A wheelchair's left drive wheel turns beside the rider's hand and coat, and throws up water. Cover it.

From the floor under the axle (x forward, y left, z up): the axle is at z 173. The tyre is 346 in diameter and lies between y 232 and 308. It needs at least 10 mm over its tread for dirt. The chassis deck beside it has its top at z 305 and its edge at y 165, with M5 threads at x -110 and 30, y 154. A fixed button head, 10.5 wide, stands between them at x -70, y 154. The rim of the chassis's top cover runs just outside the deck's edge, with its underside at z 308, between y 168 and 172. Behind the wheel another cover begins 193 from the axle. The wheel comes off sideways for tyre repairs, with the fender in place.

Expect sun, grit, and now and then a push from a knee. Yearly need: 3,000.

The fender is a thin, visible, curved shell for outdoor use, so it is injection moulded in ASA with a 2.5 mm wall.

Its blade runs round the axle at an outside radius of 192. That leaves 14 to 16 mm over the tread and 1 mm to the cover behind. It spans 116 degrees, from ahead of the top down to about axle height at the rear, where most water is thrown. The nose and the tail are rounded and narrower.

The crown falls 5 mm toward the outside. The outer edge reaches in only to a radius of 177, so the wheel can leave sideways. On the inside the wall goes down to the deck and shields the hand. Both flanks lean 5 degrees for the mould.

A steel bracket on the deck carries the blade on two screws. Its slot for the button head opens inward, so the fender, already screwed to the bracket, slides on from the side.

The bracket is steel because a 2.5 mm shelf moulded with the blade is too weak for a knee. Such a shelf is 162 long and stands out 56 mm from the deck's edge to the wall. In ASA (2,300 N/mm²) about 20 N on the middle of the crown bends it the 14 mm down to the tyre. 100 N there, 105 mm from the deck's edge, gives 10,500 / (162 x 2.5² / 6) = 62 N/mm², and ASA yields at about 45. The top cover's rim leaves no room for a thicker shelf.

The chassis's designer is asked for the bracket, one for each side, in 2.5 mm zinc-plated steel S235. It lies on the deck from x -116 to 46 and from y 145 outward, with 5.5 mm holes over the two threads and a slot 13 wide for the button head, which ends at y 160.5. Its outer face turns up at y 219.7, leans 5 degrees outward with the fender's wall and ends at a radius of 186. Four 5.5 mm holes lie there at a radius of 180, at 80, 94, 108 and 122 degrees up from straight ahead.

Steel is 91 times as stiff as ASA. Under 100 N the shelf lets the crown down 0.8 mm and the turned-up part 0.2 mm more, and 62 N/mm² is far below the steel's yield of 235.

The wall has a flat for the bracket, still 2.5 mm thick, which stands 1 to 5 mm proud on the inboard side. Four M5 x 12 button-head screws hold it, with their heads toward the wheel and over 10 mm from the tyre. They have lock nuts, since thread lock can crack ASA. A slide in the mould makes the four holes.

Above the screws the ASA carries the same 100 N, 44 mm out from the wall. Taken as a flat strip as long as the row of screws, it bears 4,400 / (132 x 2.5² / 6) = 32 N/mm², below its yield. The blade's arch makes it stiffer than a flat strip; how far it gives is to be tried with 100 N on the first moulding.

The part in CadQuery (millimetres):

```python
"""Fender left."""

import math
import cadquery as cq


def polar(length, degrees, start=(0, 0)):
    return start[0] + length * math.cos(math.radians(degrees)), start[1] + length * math.sin(math.radians(degrees))


CLEAR = {3: 3.4, 4: 4.5, 5: 5.5, 6: 6.6, 8: 9, 10: 11}
TUB_T = 3
TUB_TOP = 302
DECK_Z = TUB_TOP + TUB_T
AXLE_Z = 173
SHELL_T = 2.5  # the wall of the moulded covers
FENDER_R, FENDER_Y, FENDER_ARC, FENDER_LIP, FENDER_DRAFT = 192, (226, 306), (58, 174), 15, 5
FENDER_CROWN, FENDER_TAIL, FENDER_NOSE = 5, 160, 70  # the crown's fall to the outside; the angles at which it narrows
FENDER_FLAT_X, FENDER_FLAT_Y, FENDER_FLAT_R = (-116, 46), 219.7, 188  # the flat for the steel bracket: its ends, its place at the deck's height, its top's radius
FENDER_SCREWS = [polar(180, angle, (0, AXLE_Z)) for angle in (80, 94, 108, 122)]  # M5, clear of the tyre


def outline(workplane, corners):
    """A closed outline from its corners, the first one sharp; a corner's third number is its radius."""
    points = [cq.Vector(*c[:2]) for c in corners]
    wire = workplane.moveTo(*corners[0][:2])
    for k in range(1, len(corners)):
        p, c = points[k], corners[k]
        if len(c) < 3:
            wire = wire.lineTo(p.x, p.y)
            continue
        back, on = (points[k - 1] - p).normalized(), (points[(k + 1) % len(points)] - p).normalized()
        half = back.getAngle(on) / 2
        reach = c[2] / math.tan(half)
        start, end = p + back * reach, p + on * reach
        middle = p + (back + on).normalized() * (c[2] / math.sin(half) - c[2])
        wire = wire.lineTo(start.x, start.y).threePointArc((middle.x, middle.y), (end.x, end.y))
    return wire.close()


def fender_plane(angle):
    """Through the axle, square to the radius at that angle: x runs rearward round the wheel, y across the chair."""
    (xx, xz), (zx, zz) = polar(1, angle + 90), polar(-1, angle)
    return cq.Workplane(cq.Plane(origin=(0, 0, AXLE_Z), xDir=(xx, 0, xz), normal=(zx, 0, zz)))


def fender_body(wall):
    y0, y1, r = FENDER_Y[0] + wall, FENDER_Y[1] - wall, FENDER_R - wall
    lean = (r - 100) * math.tan(math.radians(FENDER_DRAFT))
    section = [(100, y0 - lean), (r, y0, 6 - wall), (r, FENDER_Y[0] + 34, 160 - wall), (r - FENDER_CROWN, y1, 13 - wall), (100, y1 + lean)]
    return outline(cq.Workplane("XY", origin=(0, 0, AXLE_Z)), section).revolve(180, (0, 0), (0, -1))


def fender_bounds():
    """The room above the fender's edge: a round nose, a round tail, and an inner wall down to the deck."""
    (y0, y1), (a0, a1), r, axle = FENDER_Y, FENDER_ARC, FENDER_R, (0, AXLE_Z)
    below = (
        cq.Workplane("XZ", origin=(0, 100, AXLE_Z))
        .circle(r - FENDER_LIP)
        .extrude(-250)
        .cut(cq.Workplane("XY").box(2 * r, y0 + 20 - 100, 400 - DECK_Z, centered=False).translate((-r, 100, DECK_Z)))
    )
    nose = outline(
        fender_plane(FENDER_NOSE),
        [(-3 * r, 350), (-3 * r, y1 - 56), (-38, y1 - 56), (-30, y1 - 4, 44), (120, y1 + 14), (120, 350)],
    ).extrude(-2 * r)
    tail = outline(
        fender_plane(FENDER_TAIL),
        [(-190, 350), (-190, y1 + 22), (-50, y1 + 2, 200), (36, y1 - 12, 30), (50, y0 + 8), (3 * r, y0 + 8), (3 * r, 350)],
    ).extrude(-2 * r)
    return (
        cq.Workplane("XZ", origin=(0, 100, 0))
        .polyline([axle, polar(2 * r, a0, axle), polar(3 * r, 120, axle), polar(2 * r, a1, axle)])
        .close()
        .extrude(-250)
        .cut(nose)
        .cut(tail)
        .cut(below)
    )


def flat_at(z):
    """The flat's y at a height; it leans with the wall."""
    return FENDER_FLAT_Y + (z - DECK_Z) * math.tan(math.radians(FENDER_DRAFT))


def fender_flat(wall):
    """The flat on the inner wall, against which the bracket lies; with wall, the room inside it."""
    (x0, x1), low, high, inside = FENDER_FLAT_X, DECK_Z - 10, 380, FENDER_Y[0] + 6
    deep = wall / math.cos(math.radians(FENDER_DRAFT))
    top = cq.Workplane("XZ", origin=(0, 200, AXLE_Z)).circle(FENDER_FLAT_R - wall).extrude(-50)
    return (
        cq.Workplane("YZ", origin=(x0 + wall, 0, 0))
        .polyline([(flat_at(low) + deep, low), (inside, low), (inside, high), (flat_at(high) + deep, high)])
        .close()
        .extrude(x1 - x0 - 2 * wall)
        .intersect(top)
    )


def make_fender_left():
    """A crowned blade over the tyre; a steel bracket carries it by its inner wall."""
    square = (0, *polar(1, -FENDER_DRAFT))  # to the flat
    slope = math.cos(math.radians(FENDER_DRAFT))
    holes = (
        cq.Workplane(cq.Plane(origin=(0, FENDER_FLAT_Y, DECK_Z), xDir=(1, 0, 0), normal=square))
        .workplane(offset=-SHELL_T)
        .pushPoints([(x, (DECK_Z - z) / slope) for x, z in FENDER_SCREWS])
        .circle(CLEAR[5] / 2)
        .extrude(3 * SHELL_T)
    )
    return (
        fender_body(0)
        .union(fender_flat(0))
        .cut(fender_body(SHELL_T).union(fender_flat(SHELL_T)))
        .intersect(fender_bounds())
        .cut(holes)
    )


result = make_fender_left()
```
